A mascot robot stands in wide shoes, which form one closed ring round its chassis; the drawings give the outer surface. In mm from the robot's middle, y to the rear and heights from the floor, a floor plate lies below with its top at 22.5, and M3 screws come up through it at (±66, −112), (±126, −24) and (±66, 88), in slots 3.4 wide and 4.2 long that point to the middle. The sole's edge meets the ring at 28. On top, at 82, sits a narrower band with spigots of 6.5 mm, 1.5 long, round M3 screws at (±58, −79) and (±58, 77). The ring is lowered over a frame with a platform 227 wide, and the wheels' tops reach 90. A dark inlay is let into the front. People lift the robot by this ring, with up to 60 N. Yearly need: 50.

This is the widest cover of the robot, 290 mm across, and it curves in two directions. I sinter it in PA12 with 2.5 mm walls and spray it. On the slanting flanks of the front's hollow the wall thins to about 1.8 mm.

Six bosses of 9 mm reach down to the floor plate and are tied to the wall by ribs. Each has a heat-set M3 insert, since threads cut in nylon would wear when the base is taken off for service. Lifting puts 60/6 = 10 N on each.

The top turns inward as a narrow shelf and stays open in the middle, so the platform passes and the wheels stand through it.

Large sintered rings don't all shrink alike. The sockets for the band's spigots are therefore slots, 7 mm wide and 7.8 mm long, that point to the middle. They take up the difference in size, and the four together still keep the band centred. Under each socket 4 mm of material carries the screw's head. The inlay's seat is nominally 1.2 mm deep, and about 1 mm of wall stays behind it at its lower corners.

The part in build123d (millimetres):

```python
"""Shoes."""

import math
from functools import cache
from itertools import pairwise
from build123d import *

SOLE_Z = 10
SHOE_Z = 28
BAND_Z = 82
SKIRT_Z = 99
NECK_Z = 367
CROWN_Z = 500
SOLE = ((SOLE_Z, 141, 132, 110, -28, 3, 35), (19, 143, 133, 112, -28, 3, 36), (SHOE_Z, 144, 132, 113, -28, 3, 36))
SHOES = (SOLE[-1], (44, 145, 130, 113, -27, 2.9, 35), (59, 143, 124, 111, -25, 2.8, 32), (72, 138, 114, 106, -21, 2.7, 26), (BAND_Z, 131, 103, 102, -18, 2.7, 19))
BAND = ((BAND_Z, 128, 100, 99, -17, 2.7, 18), (SKIRT_Z, 122, 94, 95, -15, 2.7, 16))
HEAD = ((NECK_Z + 2, 90, 70, 68, 0, 3, 0), (392, 89, 70, 67, 0, 3.1, 0), (415, 88, 69, 66, 0, 3.1, 0), (438, 86, 68, 63, -1, 3.1, 0), (458, 82, 66, 59, -3, 3.1, 0),
        (475, 74, 61, 52, -4, 3, 0), (488, 61, 52, 41, -5, 2.8, 0), (496, 43, 38, 27, -6, 2.5, 0), (CROWN_Z, 18, 19, 7, -6, 2.2, 0))
BACK_FULLNESS = 2.6  # the back's sections
SHOE_BLEND = 3
WALL = 2.5
INLAY = 1.2
PLAY = 0.25
V_HALF = 24
V_FOOT_HALF = 27
RIM_BOLTS = [(s * x, y) for s in (1, -1) for x, y in ((66, -112), (126, -24), (66, 88))]
BAND_BOLTS = [(s * 58, y) for s in (1, -1) for y in (-79, 77)]
BAND_LUG = 4
BAND_PILOT = 1.5
BAND_PILOT_D = 6.5
SHRINK_ROOM = 0.8  # the band's sockets and screw holes are slots, so much longer than wide, which point to the middle: ring and band may shrink unequally and stay centred
FLOOR_T = 2.5
FLOOR_Z = 20
FLOOR_TOP = FLOOR_Z + FLOOR_T
M3 = 3.4
INSERT_M3 = 4
INSERT_L = 6
FAR = 700


def outline(z, half, front, back, widest, full, hollow):
    """One level section of the body: a full oval whose front may dip between the legs."""
    points = []
    for k in range(36):
        c, s = math.cos(math.radians(90 + 10 * k)), math.sin(math.radians(90 + 10 * k))
        power, reach, dip = (full, front + widest, hollow) if s < 0 else (min(full, BACK_FULLNESS), back - widest, 0)
        r = (abs(c) ** power + abs(s) ** power) ** (-1 / power)
        points.append((half * r * c, widest + reach * r * s + dip * math.exp(-((r * c / 0.3) ** 2)), z))
    points = [Vector(p) for p in points * 2]
    ways = {k: (points[k + 1] - points[k - 1]) * (2 / 3) - (points[k + 2] - points[k - 2]) / 12 for k in (5, 13, 23, 31, 41)}
    return Wire([Edge.make_spline(points[a : b + 1], [ways[a], ways[b]], parameters=list(range(b - a + 1)), scale=False) for a, b in pairwise(ways)])


def inset(rows, wall):
    """The rows of the surface that lies one wall further in; only the head's rows, not used here, sink as well."""
    out = []
    for k, row in enumerate(rows):
        a, b = rows[max(k - 1, 0)], rows[min(k + 1, len(rows) - 1)]
        slopes = [(a[i] - b[i]) / (b[0] - a[0]) for i in (1, 2, 3)]
        sink = wall * slopes[1] / math.hypot(1, slopes[1]) if rows is HEAD and k else 0
        out.append((row[0] - sink, *(size - wall * math.hypot(1, s) + sink * s for size, s in zip(row[1:4], slopes)), *row[4:]))
    return out


@cache
def skin(rows, wall=0):
    return Solid.make_loft([outline(*row) for row in inset(rows, wall)])


def level(row, wall):
    """The flat face inside one row, a wall further in."""
    return Face(outline(row[0], *(size - wall for size in row[1:4]), *row[4:]))


def above(z):
    return Solid.make_box(FAR, FAR, FAR, Plane((-FAR / 2, -FAR / 2, z)))


def tied_bosses(plane, points, d, length, middle=(0, 0), reach=25):
    """Round bosses on a plane, each with a rib that runs outward into the wall."""
    with BuildPart() as bosses:
        with BuildSketch(plane):
            for x, y in points:
                with Locations(Pos(x, y) * Rot(0, 0, math.degrees(math.atan2(y - middle[1], x - middle[0])))):
                    Circle(d / 2)
                    Rectangle(reach, WALL + 0.5, align=(Align.MIN, Align.CENTER))
        extrude(amount=length)
    return bosses.part


def pins(plane, points, d, length):
    """Round bosses or holes that start on a plane and run along its normal."""
    with BuildPart() as rounds:
        with BuildSketch(plane):
            with Locations(*points):
                Circle(d / 2)
        extrude(amount=length)
    return rounds.part


def radial_slots(z, points, width, length):
    """Upright slots from that height, each pointing to the robot's middle."""
    with BuildPart() as slots:
        with BuildSketch(Plane.XY.offset(z)):
            for x, y in points:
                with Locations((x, y)):
                    SlotCenterToCenter(SHRINK_ROOM, width, rotation=math.degrees(math.atan2(y, x)))
        extrude(amount=length)
    return slots.part


def shoe_patch(play=0):
    with BuildPart() as patch:
        with BuildSketch(Plane.XZ):
            Polygon((-V_FOOT_HALF - play, SHOE_Z - 1), (V_FOOT_HALF + play, SHOE_Z - 1), (V_HALF + 1 + play, BAND_Z + 1), (-V_HALF - 1 - play, BAND_Z + 1), align=None)
        extrude(amount=150)
    return patch.part


@cache
def shoes_body():
    body = skin(SHOES)
    return body.fillet(SHOE_BLEND, body.faces().sort_by(Axis.Z)[-1].edges())


@cache
def make_shoes():
    with BuildPart() as room:
        add(skin(SHOES, WALL))
        add(above(BAND_Z - WALL), mode=Mode.SUBTRACT)
        extrude(level(BAND[0], WALL + 1), WALL + 1, dir=(0, 0, -1))
        add(tied_bosses(Plane.XY.offset(SHOE_Z), RIM_BOLTS, 9, 9), mode=Mode.SUBTRACT)
        add(tied_bosses(Plane.XY.offset(BAND_Z - BAND_LUG - BAND_PILOT), BAND_BOLTS, 12, BAND_LUG + BAND_PILOT, reach=40), mode=Mode.SUBTRACT)
    with BuildPart() as shoes:
        add(shoes_body())
        add(room.part, mode=Mode.SUBTRACT)
        add(shoe_patch(PLAY) - skin(SHOES, INLAY), mode=Mode.SUBTRACT)
        add(pins(Plane.XY.offset(FLOOR_TOP), RIM_BOLTS, 9, SHOE_Z - FLOOR_TOP))
        add(pins(Plane.XY.offset(FLOOR_TOP), RIM_BOLTS, INSERT_M3, INSERT_L + 2), mode=Mode.SUBTRACT)
        add(radial_slots(BAND_Z, BAND_BOLTS, BAND_PILOT_D + 2 * PLAY, -BAND_PILOT), mode=Mode.SUBTRACT)
        add(radial_slots(BAND_Z, BAND_BOLTS, M3, -BAND_LUG - BAND_PILOT), mode=Mode.SUBTRACT)
    return shoes.part


result = make_shoes()
```
